- Four of these clamp a motor's laminated core between two aluminium brackets, and earth the front one.
- Distances run forward from the bare seat in the rear bracket: seat 10.5 mm in diameter, front bracket's joint face at 194.7 mm.
- The front bracket is tapped M6, 17 mm deep, with the drilled hole 3 mm deeper.
- Clearance holes through rear bracket and core: 6.6 mm.
- The seat lies in a pocket 14 mm wide and 21 mm deep, open to the rear for a tool.
- Preload 6 kN each; a side load on the shaft pulls at the joint with at most 1.4 kN per bolt. The cast aluminium seat should see no more than about 200 MPa.
- The joint warms by 80 K; 47 mm of the clamped length is aluminium, the rest steel.
- 80,000 a year.

Length under the head is 210 mm, which puts 15.3 mm of thread into the aluminium, two and a half diameters, and stays clear of the bottom.

The head is 10 mm across and 6 mm high with a 5 mm hexagon socket, because a spanner has no room in the pocket. Its flat face bears on about 35 mm², so 6 kN presses with 170 MPa, and with about 200 MPa once the joint is warm. While the joint stays closed, the side load adds little to this.

Only the last 24 mm are threaded. The shank is 5.35 mm, the blank size for rolling, so the wire is headed and rolled without turning. At 6 kN its 186 mm stretch by 0.24 mm. Aluminium that grows 0.04 mm more than the bolt changes the preload by only about a sixth.

The free thread is the weakest section: with 1 kN from heat and even all 1.4 kN from the side load, 8.4 kN on 20.1 mm² is 420 MPa. Boron steel 23MnB4, hardened to class 10.9, carries that with ample margin. Heading and thread rolling suit 80,000 pieces; the finish is blackened.

The model, in FreeCAD:

```python
"""Tie bolt. The underside of its head, which bears on the seat, is z = 0; forward is -Z."""

import math

import FreeCAD as App
import Part
from FreeCAD import Vector

TIE_L = 210
TIE_ROLLED = 24
TIE_SHANK = 5.35
TIE_HEAD, TIE_KEY = (10, 6), (5, 3.3)  # head and hexagon socket as ISO 4762


def section(*corners):
    """The half section of a round piece through corners (radius, z) or, at right angles, (radius, z, fillet)."""
    points = [Vector(c[0], 0, c[1]) for c in corners]
    edges = []
    last = points[-1]
    for i, corner in enumerate(corners):
        point = start = end = points[i]
        if len(corner) == 3:
            radius = corner[2]
            start = point + (points[i - 1] - point).normalize() * radius
            end = point + (points[(i + 1) % len(points)] - point).normalize() * radius
        edges.append(Part.LineSegment(last, start).toShape())
        if len(corner) == 3:
            centre = start + end - point
            middle = centre + (point - centre).normalize() * radius
            edges.append(Part.Arc(start, middle, end).toShape())
        last = end
    return Part.Face(Part.Wire(edges))


shank, head, high, end = TIE_SHANK / 2, TIE_HEAD[0] / 2, TIE_HEAD[1], TIE_ROLLED - TIE_L
bolt = section((0, -TIE_L), (shank - 0.4, -TIE_L), (6 / 2, 0.7 - TIE_L), (6 / 2, end), (shank, end), (shank, 0, 0.4), (head, 0, 0.3), (head, high, 0.6), (0, high)).revolve(Vector(0, 0, 0), Vector(0, 0, 1), 360)

corner = TIE_KEY[0] / 2 / math.cos(math.radians(30))
hexagon = Part.makePolygon([Vector(corner * math.cos(math.radians(60 * (i % 6))), corner * math.sin(math.radians(60 * (i % 6))), high) for i in range(7)])
bolt = bolt.cut(Part.Face(hexagon).extrude(Vector(0, 0, -TIE_KEY[1])))

result = bolt
Part.show(result)
```
